This is the middle of a rover's bogie beam, which rocks on a fixed shaft. Zero is its end face toward the body; angles count from horizontal.

- Bearings: two 25 x 47 x 15 taper rollers, outer rings from 11.5 to 68.5 mm with their spacer; a 30 x 44 x 5 lip seal ahead of them.
- Cap: its 47 mm spigot, 11.9 mm long, clamps the rings with a 0.4 mm gap at the flange, over a 47 x 2 O-ring. Four 4.5 mm holes on a 62 mm circle at 40°, 140°, 225° and 315°.
- Beam: a box tube each side, 50 high, 40 wide, 2 mm wall, centred at 40 mm, rising 6°, starting 56 mm from the axis; to be welded.
- Stops: two 8 mm pins at 30 mm radius enter 9 mm. Side bogies, pins above and below, swing ±30°; the rear one, pins level, ±14°.
- Cable guides: two 3.4 mm holes, 29 mm apart, on each arm, 45 mm out.

Load: 410 N m about the vertical. Sand. Six a year.

The tubes are welded on, so the metal must keep its strength without heat treatment afterwards. Titanium grade 2 does. The housing is milled complete first, and a mandrel in its bore holds it true during welding.

It is a drum 76 mm across and 80 mm long; the length follows from the cap's spigot. The 47 mm bore stands in a 14.5 mm wall, which leaves room for four M4 threads outside the O-ring. Toward the body the bore steps down to 44 mm for the seal and to a 38 mm mouth that stops it.

Two lugs, 50 x 40 mm, rise at 6° and run into the drum with 10 mm fillets. Each ends in a tongue 12 mm long, 0.4 mm smaller than the tube's inside, which lines the tube up for welding.

Four curved slots, 8.4 mm wide and 10 mm deep, take the stop pins: long ones above and below for ±30°, short ones at the sides for ±14°. One housing therefore fits all three bogies. M3 threads on the lugs hold the cable guides.

CAD program (build123d, mm):

```python
"""Pivot housing."""

import math
from build123d import *

def sin(a): return math.sin(math.radians(a))


def cos(a): return math.cos(math.radians(a))


def polar(r, a): return r * cos(a), r * sin(a)


def circle_of(pcd, angles): return [polar(pcd / 2, a) for a in angles]


VEE = 6
SIDE_SWING = 30
REAR_SWING = 14
PITCH = {2: 0.4, 3: 0.5, 4: 0.7, 5: 0.8, 6: 1.0, 8: 1.25, 10: 1.5}
LEAD = 0.5
BEAM_H = 50
BEAM_W = 40
BEAM_WALL = 2
TONGUE_L = 12
TONGUE_PLAY = 0.4
DRUM_D, DRUM_L, DRUM_LUG, DRUM_GUIDE = 76, 80, 56, 45
UNEVEN = (40, 140, 225, 315)  # the cap goes on one way only
SEAT_D = 47
CONE_Z = 8
CUP_INSET = 3.5
LIP_OD = 44
CAP_ORING_D = 52.6
CAP_ORING_DEPTH = 1.2
SEAT_Z = CONE_Z + CUP_INSET
MOUTH_D, MOUTH_T = 38, 2.8  # the lip that the seal stops on
SWING_R, SWING_PIN, SWING_SLOT, SWING_DEPTH = 30, 8, 8.4, 10
CAP_HOLES = circle_of(62, UNEVEN)
CAP_TAP = 8
GUIDE_SCREW = 14.5
GUIDE_SCREWS = (-GUIDE_SCREW, GUIDE_SCREW)


def frame(origin=(0, 0, 0), z=(0, 0, 1), x=None):
    return Plane(origin=origin, z_dir=z, x_dir=x).location


def facing(z, points):
    return Locations(*[frame(p, z) for p in points])


UPWARD, DOWNWARD = (Align.CENTER, Align.CENTER, Align.MIN), (Align.CENTER, Align.CENTER, Align.MAX)
UP = (0, 0, 1)
DOWN = (0, 0, -1)
PX = (1, 0, 0)


def at_z(points, z): return [(x, y, z) for x, y in points]


def drilled(d, depth):
    Cylinder(d / 2, depth, align=DOWNWARD, mode=Mode.SUBTRACT)


def tapped(d, depth):
    drilled(d, depth)
    drilled(d - PITCH[d], depth + 3 * PITCH[d])


def led_in(d, size=LEAD):
    Cone(d / 2, d / 2 + size, size, align=DOWNWARD, mode=Mode.SUBTRACT)


def arc_slot(r, middle, half, width):
    arc = Edge.make_three_point_arc(polar(r, middle - half), polar(r, middle), polar(r, middle + half))
    return Face(Wire([arc]).offset_2d(width / 2))


TONGUE_H, TONGUE_W = BEAM_H - 2 * BEAM_WALL - TONGUE_PLAY, BEAM_W - 2 * BEAM_WALL - TONGUE_PLAY


def tongue(length=TONGUE_L):
    """Pilots a beam tube for welding; it stands on the present locations, x along the tube's height."""
    Box(TONGUE_H, TONGUE_W, length, align=UPWARD)


def arm(side):
    """On a pivot housing: z along one arm of the beam, x upward."""
    return frame((0, 0, DRUM_L / 2), (side * cos(VEE), sin(VEE), 0), (-side * sin(VEE), cos(VEE), 0))


slack = math.degrees((SWING_SLOT - SWING_PIN) / 2 / SWING_R)
with BuildPart() as housing:
    with BuildSketch(Plane.XY.offset((DRUM_L - BEAM_W) / 2)) as lugs:
        Circle(DRUM_D / 2)
        for a in VEE, 180 - VEE:
            with Locations(Rot(0, 0, a)):
                Rectangle(DRUM_LUG, BEAM_H, align=(Align.MIN, Align.CENTER))
        fillet([v for v in lugs.vertices() if abs(math.hypot(v.X, v.Y) - DRUM_D / 2) < 0.01], 10)
    extrude(amount=BEAM_W)
    Cylinder(DRUM_D / 2, DRUM_L, align=UPWARD)
    with Locations(*[arm(s) * Pos(0, 0, DRUM_LUG) for s in (-1, 1)]):
        tongue()
    with Locations((0, 0, DRUM_L)):
        drilled(MOUTH_D, DRUM_L)
        drilled(LIP_OD, DRUM_L - MOUTH_T)
        drilled(SEAT_D, DRUM_L - SEAT_Z)
        drilled(CAP_ORING_D, CAP_ORING_DEPTH)
    with Locations((0, 0, DRUM_L - CAP_ORING_DEPTH)):
        led_in(SEAT_D)
    with facing(DOWN, [(0, 0, 0)]):
        led_in(MOUTH_D)
    with Locations(*at_z(CAP_HOLES, DRUM_L)):
        tapped(4, CAP_TAP)
    for middle, swing in zip(range(0, 360, 90), 2 * (REAR_SWING, SIDE_SWING)):  # short slots level with the axis, for the rear bogie's pins; long ones above and below, for a side bogie's
        extrude(arc_slot(SWING_R, middle, swing - slack, SWING_SLOT), SWING_DEPTH, dir=UP, mode=Mode.SUBTRACT)
    with Locations(*[arm(s) * frame((BEAM_H / 2, y, DRUM_GUIDE), PX) for s in (-1, 1) for y in GUIDE_SCREWS]):
        tapped(3, 6.5)

result = housing.part
```
